- Job: right side of a tracked robot's closed hull. It carries the track frame and the drive.
- Datum: x to the rear from the middle road wheel, z down from the deck. Outer face 113 from the centreline.
- It closes against a 2 mm belly sheet with outer corners (283, 6), (283, 82), (255, 104), (-214, 104), (-265, 53), (-265, 6). The sheet reaches the wall's outer face, with a notch 31 mm wide and 3 mm deep at x = -122.5 to let the wall through to its lowest frame point.
- Lid gasket lands at z = 6; M4 lid points 97 from the centreline at x = -225, -120, -15, 90, 195.
- Track frame, M4 points: (-122.5, 113); x = -51.5, 35.5, 122.5, 205.5 at z 96; (-202, 77.5); x = -118.5, -31.5, 55.5, 138.5 at z 70.5; (-187, 39.5). Each pushes or pulls up to 560 N.
- Drive mount at (247, 51): 35 mm spigot, four M5 on a 50 mm circle at 45°, 12 N m of torque, and 530 N sideways at 57 mm outside the wall.
- Rain and mud outside; the inside stays dry.
- 150 a year.

The wall has to take local pushes and pulls, stay watertight and join a thin belly. I use 3 mm 5052-H32, which folds and welds well, laser-cut and bent once, then powder-coated after welding.

The bend makes a 24 mm rim at z = 6. It gives the gasket a flat land and stiffens the top edge. Five 7.1 mm holes in it take self-clinching standoffs for the lid screws.

The outline follows the inside of the belly sheet, so the two meet along one weld. One frame point lies 9 mm below the belly. A tab, 30 mm wide at its root and tapering to 13, reaches down to z = 119 to carry it, with a 4.5 mm screw hole. That hole is outside the sealed space.

The wall's sheet alone is too weak for the tab. 560 N at 9 mm from the belly bends a 30 x 3 mm root with 5.0 N m, which makes 112 MPa, and 5052 softened by the weld there yields at 65 to 90 MPa. So a second 3 mm plate, 30 mm wide, is welded all round to the inner face from z = 80 to the tab's end, with the tab's taper and hole. The root then sees 56 MPa at most, which counts the two plates as bending separately. The weld along the tab's edges is ground flush, so that they pass the belly's notch. I ask the belly's designer to make that notch 6 mm deep instead of 3, to let the second plate through. The hole takes an M4 x 16 screw.

The other ten frame points are 4 mm holes for self-clinching studs, which close their own holes. The four at z = 96 lie only 6 mm from the wall's lower edge, and M4 studs want about 7.2 mm, or the edge bulges. So a fixture holds that edge while they are pressed in. The drive opening is 35.4 mm, 0.2 clear all round the spigot, with four 5.5 mm screw holes.

The part in build123d (millimetres):

```python
"""Right wall."""

import math
from build123d import *

CLEAR = {3: 3.4, 4: 4.5, 5: 5.5}  # clearance holes, ISO 273
BAND_T = 3.5
CLEAT = (9, 5.4, 75, 53, 5)  # foot and top along the track, foot and top across it, height
PIP_H = 0.5
DECK_PROUD = 6  # a load wider than the deck clears the tracks by so much
END_WHEEL_D = 72
AXLE_Z = DECK_PROUD + PIP_H + CLEAT[4] + BAND_T + END_WHEEL_D / 2
SPROCKET_X = 247
PIVOTS = [(-184, 80.5), (-109, 82.5), (-22, 82.5), (65, 82.5), (148, 82.5)]
TIE_BOLT = (-187, 39.5)
SPRING = {"wire": 2, "coils": 18, "free": 57}  # 6.8 N/mm
FRONT_SPRING = {"wire": 2.3, "coils": 15, "free": 56.5}  # 15.5 N/mm: it also keeps the track taut, and bears its pull in reverse
ARM = {"stop": (-9.5, -12), "post": (57.5, 13.5), "screw": (-6, 11.5), "range": (-7, 17), "tail pin": 4, "spring": SPRING,
       "neck": [(13, 31, 30), (9, 12, 20), (13, -3, 10)], "back": [(-19.5, -5.5, 1.5), (-12, 3, 4), (-11.5, 8, 6), (-9, 15, 20), (0.5, 33, 45)],
       "tail": [(21, -22, 8), (23, -29.5, 2)], "heel": [(14, -38, 8)], "core": [(16, -11, 4), (9, -21, 4)]}
FRONT_ARM = {"stop": (-18, -3), "post": (61.5, 32.5), "screw": (-7.5, 15.5), "range": (-7, 10), "tail pin": 3, "spring": FRONT_SPRING,
             "neck": [(13, 33, 30), (9, 12, 20), (13, -3, 6)], "back": [(-21, 8, 2), (-13, 20, 10), (-3, 35, 45)],
             "tail": [(17, -10, 5)], "heel": [(8, -22.5, 15), (-10, -18, 8)], "core": [(16, -16, 4), (8, -22.5, 4), (-10, -18, 8)]}
ARMS = [FRONT_ARM, ARM, ARM, ARM, ARM]
HULL_W, BELLY_T, BELLY_R, WALL_T, WALL_R = 226, 2, 2, 3, 4
WALL_Y = HULL_W / 2
FRONT_X, REAR_X, BELLY_Z = -265, 283, 104
BELLY_X = (-214, 255)
FRONT_Z, REAR_Z = 53, 82  # where the slopes meet the end faces
LID_Z = 0
LID_T = 4
GASKET_GAP = 2
RIM_Z = LID_Z + LID_T + GASKET_GAP
END_RIM = 20
SIDE_RIM = 24
BELLY_LINE = [(REAR_X - END_RIM, RIM_Z), (REAR_X, RIM_Z), (REAR_X, REAR_Z), (BELLY_X[1], BELLY_Z),
              (BELLY_X[0], BELLY_Z), (FRONT_X, FRONT_Z), (FRONT_X, RIM_Z), (FRONT_X + END_RIM, RIM_Z)]
TAB_W, TAB_TOP_W, TAB_SHOULDER_Z, TAB_Z, TAB_R = 30, 13, 111, 119, 1.5  # carries the standoff that lies below the belly
TAB_PLATE_Z = 80  # a second plate of the same sheet doubles the tab, from here inside the hull to its end
WALL_LINE = [(WALL_Y - SIDE_RIM, RIM_Z), (WALL_Y, RIM_Z), (WALL_Y, TAB_Z)]
STUD_D = 4
LID_NUT_D = 7.1  # self-clinching standoffs M4: they reach through rim and gasket to the lid
SIDE_SCREW_Y = 97
SIDE_SCREW_X = [-225 + 105 * k for k in range(5)]
WALL_BORE = 35.4
MOTOR_PCD = 50


def polar(r, angle, about=(0, 0)):
    return about[0] + r * math.cos(math.radians(angle)), about[1] + r * math.sin(math.radians(angle))


def plus(a, b):
    return a[0] + b[0], a[1] + b[1]


SPROCKET = (SPROCKET_X, AXLE_Z)
STOPS = [plus(p, arm["stop"]) for p, arm in zip(PIVOTS, ARMS)]
POSTS = [plus(p, arm["post"]) for p, arm in zip(PIVOTS, ARMS)]
STANDOFFS = POSTS + STOPS + [TIE_BOLT]
TAB_SCREW, *STUDS = STANDOFFS
MOTOR_SCREWS = [polar(MOTOR_PCD / 2, 45 + 90 * k) for k in range(4)]


def outline(corners):
    """A face through corners (x, y) or (x, y, radius)."""
    points = [Vector(c[0], c[1]) for c in corners]
    ends = []
    for k, corner in enumerate(corners):
        come, go = (points[k] - points[k - 1]).normalized(), (points[(k + 1) % len(points)] - points[k]).normalized()
        reach = sum(corner[2:]) * math.tan(math.radians(come.get_angle(go)) / 2)
        ends.append((points[k] - come * reach, points[k] + go * reach, come))
    with BuildSketch() as sketch:
        with BuildLine():
            for k, (start, end, come) in enumerate(ends):
                straight = (start - ends[k - 1][1]).dot(come)
                assert straight > -1e-6, f"no room for the radius at {corners[k]}"
                if straight > 1e-6:
                    Line(ends[k - 1][1], start)
                if (end - start).length > 1e-6:
                    TangentArc(start, end, tangent=come)
        make_face()
    face = sketch.face()
    return face if face.normal_at().Z > 0 else -face


def beside(line, t):
    """The corners of a line that runs t to the left of the given one."""
    ways = [Vector(b[0] - a[0], b[1] - a[1]).normalized() for a, b in zip(line, line[1:])]
    lefts = [Vector(-w.Y, w.X) for w in ways]
    mitres = [lefts[0], *[(a + b) / (1 + a.dot(b)) for a, b in zip(lefts, lefts[1:])], lefts[-1]]
    return [(p[0] + t * m.X, p[1] + t * m.Y) for p, m in zip(line, mitres)]


def turns(line):
    """The angle of each bend of a line, positive to the left."""
    headings = [math.degrees(math.atan2(b[1] - a[1], b[0] - a[0])) for a, b in zip(line, line[1:])]
    return [(b - a + 180) % 360 - 180 for a, b in zip(headings, headings[1:])]


def folded(line, t, r):
    """The section of a folded sheet that lies to the left of the line, with the inner radius r."""
    radii = [0, *[r + t if turn > 0 else r for turn in turns(line)], 0]
    one = [(*p, radius) for p, radius in zip(line, radii)]
    other = [(*p, radius and 2 * r + t - radius) for p, radius in zip(beside(line, t), radii)]
    return outline(one + other[::-1])


def make_left_wall():
    rear, rear_slope, rear_flat, front_flat, front_slope, front = beside(BELLY_LINE[1:-1], BELLY_T)
    half = [(TAB_W / 2, rear_flat[1], 0), (TAB_W / 2, TAB_SHOULDER_Z, TAB_R), (TAB_TOP_W / 2, TAB_Z, TAB_R)]
    tab = [(TAB_SCREW[0] + s * x, z, r) for s in (1, -1) for x, z, r in half[::s]]
    with BuildPart() as wall:
        extrude(Plane.YZ * folded(WALL_LINE, WALL_T, WALL_R), amount=2 * REAR_X, both=True)
        with BuildSketch(Plane.XZ):
            add(outline([(rear[0], 0), (*rear_slope, BELLY_R), (*rear_flat, BELLY_R), *tab, (*front_flat, BELLY_R), (*front_slope, BELLY_R), (front[0], 0)]))
            with Locations(TAB_SCREW):
                Circle(CLEAR[4] / 2, mode=Mode.SUBTRACT)
            with Locations(*STUDS):
                Circle(STUD_D / 2, mode=Mode.SUBTRACT)
            with Locations(SPROCKET):
                Circle(WALL_BORE / 2, mode=Mode.SUBTRACT)
                with Locations(*MOTOR_SCREWS):
                    Circle(CLEAR[5] / 2, mode=Mode.SUBTRACT)
        extrude(amount=HULL_W, both=True, mode=Mode.INTERSECT)
        with BuildSketch(Plane.XZ.offset(WALL_T - WALL_Y)):  # the tab's second plate, welded to the inner face
            add(outline([(tab[0][0], TAB_PLATE_Z), *tab[1:-1], (tab[-1][0], TAB_PLATE_Z)]))
            with Locations(TAB_SCREW):
                Circle(CLEAR[4] / 2, mode=Mode.SUBTRACT)
        extrude(amount=WALL_T)
        with BuildSketch(Plane.XY.offset(RIM_Z)):
            with Locations(*[(x, SIDE_SCREW_Y) for x in SIDE_SCREW_X]):
                Circle(LID_NUT_D / 2)
        extrude(amount=WALL_T, mode=Mode.SUBTRACT)
    return wall.part


with BuildPart() as wall:
    add(mirror(make_left_wall(), about=Plane.XZ, mode=Mode.PRIVATE))

result = wall.part
```
